The back of an artificial hand needs a hard cover with a natural shape. Use x toward the palm, y toward the thumb and z up from the wrist coupling's end. Inside, the motor's cradle reaches back to x −20.6; the outside may go to x −26 and be 100 mm wide. The frame leans 4° toward the little finger, turned about y 0, z 49. In its own axes it has M2 threads at (−3, −30.5, 80) and (−3, −35, 115.5), where the screws also clamp 1.2 mm tabs of the palm's cover, and at (2.3, 29, 71). A cable's corner pulley, 9 mm across, turns at (5.3, −23.5, 63.7) in the same axes.

The two covers meet at x 7. A silicone wrist bellows snaps on with a rib 0.8 mm high at z 61.4 to 63.4. The thumb's soft cover needs an opening round the thumb's root and two 2.4 mm holes beside it, at x −1.8, z 98 and x 3.6, z 117. It takes daily knocks and sweat. 100 a year.

At a hundred a year, a mould for a doubly curved shell with inside posts doesn't pay. Powder-printed PA12 needs no tooling, is tough, and gives curves and posts in one piece.

- **Wall:** 1.2 mm, which keeps the shell light and clears the motor's cradle.
- **Wrist groove:** 0.8 mm deep for the bellows' rib. A ring inside thickens the wall to 1.8 mm there, so 1.0 mm remains under the groove, but only about 0.6 mm in the last 2 mm before the joint line, where the wall is relieved for the corner pulley. The ring's inner top edge is cut back round the lower rim of the cradle, which a full edge would overlap by up to 0.2 mm. This relief clears the cradle by 0.2 mm and leaves about 0.9 mm at the groove's upper corner, over a few millimetres only; a ring cut down to z 64.2 would leave only 0.7 mm there, all the way round.
- **Screws:** three posts of 6.5 mm run from the wall toward the frame. The heads sink into them and bear 1 mm over the clamped tabs and 2.2 mm over the frame at the heel, so screwing down doesn't bend the shell. At the two side screws the wall slopes away, and a cap head 2 mm high would stand out about 0.6 mm at its rear edge. Those two are therefore M2 × 6 button-head screws with heads no higher than 1.3 mm, which sink fully.
- **Joint line:** the edge ends 0.1 mm short of x 7, so that the two covers don't push each other apart.
- **Opening:** an egg-shaped cut clears the thumb's root, with the two stud holes beside it.

A recess 0.3 mm deep on the back takes a name panel.

The model, in CadQuery:

```python
"""Back shell."""

import math
import cadquery as cq

LEAN = 4
LEAN_Z = 49
HAND = cq.Location((0, 0, LEAN_Z)) * cq.Location((0, 0, 0), (1, 0, 0), LEAN) * cq.Location((0, 0, -LEAN_Z))
X, Y, Z = cq.Vector(1, 0, 0), cq.Vector(0, 1, 0), cq.Vector(0, 0, 1)
MOTOR_X, MOTOR_Y = -7, -4
BRIDGE_TOP = 65  # the lower rim of the motor's cradle
CRADLE_R, CRADLE_GAP = 13.6, 0.2
DRUM_Z = 59.7
CABLE_X = 6.5
PULLEY_WIDTH = 3
CORNER_R = 4
CORNER_YAW = 17
CORNER_STRAND_Y = -27.3
SIDE_SCREW_X = -3
SIDE_SCREWS = [(-30.5, 80), (-35, 115.5)]  # button heads, at most 1.3 high
TAB_T = 1.2
HEEL_SCREW = (2.3, 29, 71)  # under the silicone
SHELL_WALL = 1.2
SEAM_X = 7
SHELL_BOTTOM = 60
PALM_ROWS = [(58, -29.8, 28.5, -21.8, 20, 0, 2.2, 2.3, 0, 0), (67, -34.2, 31.5, -22.4, 21, 1.5, 2.2, 2.8, 0, 0), (78, -37.5, 35, -22.4, 20.5, 2.5, 2.2, 3.2, 0, 0),
             (92, -41, 38, -22.5, 17.5, 3, 2.1, 4, 0.5, 0), (106, -43.7, 39.5, -22.7, 16.2, 3, 2.1, 4.5, 1, 0), (120, -46.5, 39.8, -23.5, 16.5, 3, 2.1, 5, 1.5, 0),
             (131, -48, 39, -23.5, 16.5, 3, 2.15, 5, 3, 0.6), (142, -47.5, 38.7, -22.8, 15, 3, 2.5, 4.5, 4, 2), (154, -46, 38, -20.5, 13.5, 3, 2.8, 4, 4, 2.5)]
KNUCKLE_PITCH, KNUCKLE_RIDGE_Y = 21.5, 4
BACK_RIM = [(-55, 133), (-47, 133.8), (-41, 136), (-24, 137.5), (-3, 139.5), (12, 141.3), (24, 144), (35, 147.5), (48, 150)]  # y, height at x = 0
RIM_SLOPE = -0.45
PANEL, PANEL_DEPTH = [(-22, 80.5, 2), (2.5, 80.5, 2), (2.5, 119.5, 2), (-28, 119.5, 2), (-27, 100, 60)], 0.3  # the name panel on the back: corners in y and z
HEEL_GROOVE, HEEL_GROOVE_DEPTH, HEEL_RING = (61.4, 63.6), 0.8, (64.6, 0.6)  # the bellows' collar snaps into it; a ring backs it: top, thickness
THENAR_WINDOW = ((22.5, 27, 97), 23.5, 27)
SIDE_STUDS = [(-1.8, 98), (3.6, 117)]  # they button the flap into the shell: x and z
STUD_NECK = 2.4

CORNER = (cq.Location((CABLE_X, CORNER_STRAND_Y, DRUM_Z + CORNER_R))
          * cq.Location((0, 0, 0), (0, 0, 1), CORNER_YAW)
          * cq.Location((0, CORNER_R, 0)))


def between(rows, at):
    """The row at a place, on curves that pass through the given rows and never overshoot them."""
    keys = [row[0] for row in rows]
    rates = [[(v - u) / (q - p) for u, v in zip(a, b)] for a, b, p, q in zip(rows, rows[1:], keys, keys[1:])]
    slopes = [rates[0], *([2 * p * q / (p + q) if p * q > 0 else 0 for p, q in zip(a, b)] for a, b in zip(rates, rates[1:])), rates[-1]]
    i = max(0, min(sum(key <= at for key in keys) - 1, len(rows) - 2))
    h = keys[i + 1] - keys[i]
    t = (at - keys[i]) / h
    return [(1 + 2 * t) * (1 - t) ** 2 * a + t * (1 - t) ** 2 * h * p + t * t * (3 - 2 * t) * b + t * t * (t - 1) * h * q
            for a, b, p, q in zip(rows[i], rows[i + 1], slopes[i], slopes[i + 1])]


def steps(first, last, count):
    return [first + (last - first) * i / count for i in range(count + 1)]


def closed_spline(points):
    return cq.Wire.assembleEdges([cq.Edge.makeSpline(points, periodic=True, parameters=list(range(len(points) + 1)))])


def girth(row, grow=0.0, count=32):
    """The outline of palm or wrist at one row, grown outward."""
    z, y0, y1, back, palm, widest, n_back, n_palm, hollow, ridges = row

    def point(turn):
        c, s = math.cos(turn), math.sin(turn)
        n = n_palm if c > 0 else n_back
        r = (abs(c) ** n + abs(s) ** n) ** (-1 / n)
        y = (y0 + y1) / 2 + (y1 - y0) / 2 * r * s
        if c > 0:
            return cq.Vector(widest + (palm - widest - hollow * math.cos(r * s * math.pi / 2) ** 2) * r * c, y, z)
        return cq.Vector(widest + (widest - back - ridges * math.sin((y - KNUCKLE_RIDGE_Y) * math.pi / KNUCKLE_PITCH) ** 2) * r * c, y, z)

    turns = [math.radians(135 + 360 * (i + 0.5) / count) for i in range(count)]
    return closed_spline([point(t) + (point(t + 0.05) - point(t - 0.05)).cross(Z).normalized() * grow for t in turns])


def palm_body(grow=0.0):
    over = 0.3 * grow  # no two skins end in one plane
    return cq.Solid.makeLoft([girth(between(PALM_ROWS, z), grow) for z in steps(PALM_ROWS[0][0] + over, PALM_ROWS[-1][0] - over, 14)])


def thenar(centre, radius, half_height):
    """An egg round the ball of the thumb."""
    return (
        cq.Workplane("XZ")
        .ellipseArc(radius, half_height, -90, 90, startAtCurrent=False)
        .close()
        .revolve(360, (0, 0, 0), (0, 1, 0))
        .translate(centre)
    )


def ring_round(low, high, grow):
    """All that lies round the palm between two heights."""
    return cq.Workplane("XY", origin=(0, 0, low)).circle(60).extrude(high - low).cut(palm_body(grow))


def stud_hole(x, z):
    """A hole square to the shell's outside."""
    palm = palm_body()
    ray = cq.Edge.makeLine(cq.Vector(x, 0, z), cq.Vector(x, 60, z))
    hit = max(ray.intersect(palm).Vertices(), key=lambda vertex: vertex.Y)
    point = cq.Vector(*hit.toTuple())
    normal = cq.Workplane(obj=palm).faces("not %PLANE").val().normalAt(point)
    return cq.Solid.makeCylinder(STUD_NECK / 2, 4, point - normal * 2, normal)


def hollow_palm():
    """Both shells in one, open at the wrist and round the thumb."""
    cavity = cq.Workplane(obj=palm_body(-SHELL_WALL)).cut(
        ring_round(SHELL_BOTTOM - 1, HEEL_RING[0], -SHELL_WALL - HEEL_RING[1])
    )
    body = (
        cq.Workplane(obj=palm_body())
        .cut(cavity)
        .cut(ring_round(*HEEL_GROOVE, -HEEL_GROOVE_DEPTH))
        .cut(thenar(*THENAR_WINDOW))
    )
    for x, z in SIDE_STUDS:
        body = body.cut(stud_hole(x, z))
    # relief for the corner pulley
    corner = cq.Vector(*CORNER.toTuple()[0])
    body = body.cut(cq.Solid.makeCylinder(CORNER_R + 1, 2 * PULLEY_WIDTH, corner - X * PULLEY_WIDTH, X).moved(HAND))
    # relief in the ring for the motor's cradle
    cradle = cq.Vector(MOTOR_X, MOTOR_Y, BRIDGE_TOP - CRADLE_GAP)
    return body.cut(cq.Solid.makeCylinder(CRADLE_R + CRADLE_GAP, 2, cradle, Z).moved(HAND))


def above(rim):
    """All that lies over a shell's rim at the knuckles."""
    outline = (
        cq.Workplane("YZ", origin=(-40, 0, 0))
        .spline([(y, z - 40 * RIM_SLOPE) for y, z in rim])
        .lineTo(rim[-1][0], 210)
        .lineTo(rim[0][0], 210)
        .close()
        .val()
    )
    return cq.Solid.extrudeLinear(cq.Face.makeFromWires(outline), cq.Vector(80, 0, 80 * RIM_SLOPE))


def boss(at, along, d):
    """A post from a face of the frame out into the shell's wall."""
    post = cq.Solid.makeCylinder(d / 2, 20, at, along).moved(HAND)
    return cq.Workplane(obj=post).intersect(cq.Workplane(obj=palm_body(-SHELL_WALL / 2)))


def screw_seat(at, along, depth):
    """The way for an M2 screw that bears at this depth over a face of the frame."""
    shank = cq.Solid.makeCylinder(1.15, 40, at - along * 20, along).moved(HAND)
    head = cq.Solid.makeCylinder(2.1, 20, at + along * depth, along).moved(HAND)
    return cq.Workplane(obj=shank).union(cq.Workplane(obj=head))


SHELL_SCREWS = [(cq.Vector(SIDE_SCREW_X, y - TAB_T, z), Y * -1, 1) for y, z in SIDE_SCREWS] + [(cq.Vector(*HEEL_SCREW), Y, 2.2)]

back_half = cq.Workplane("XY", origin=(SEAM_X - 0.1 - 60, 0, SHELL_BOTTOM)).box(60, 120, 100, centered=(False, True, False))
part = hollow_palm().intersect(back_half).cut(above(BACK_RIM))

# name panel
panel = cq.Workplane("YZ", origin=(-10, 0, 0)).polyline([(y, z) for y, z, _ in PANEL]).close().extrude(-20)
for y, z, radius in PANEL:
    panel = panel.edges("|X").edges(cq.selectors.NearestToPointSelector((-20, y, z))).fillet(radius)
part = part.cut(panel.cut(palm_body(-PANEL_DEPTH)))

for at, along, depth in SHELL_SCREWS:
    part = part.union(boss(at, along, 6.5)).cut(screw_seat(at, along, depth))

result = part
```
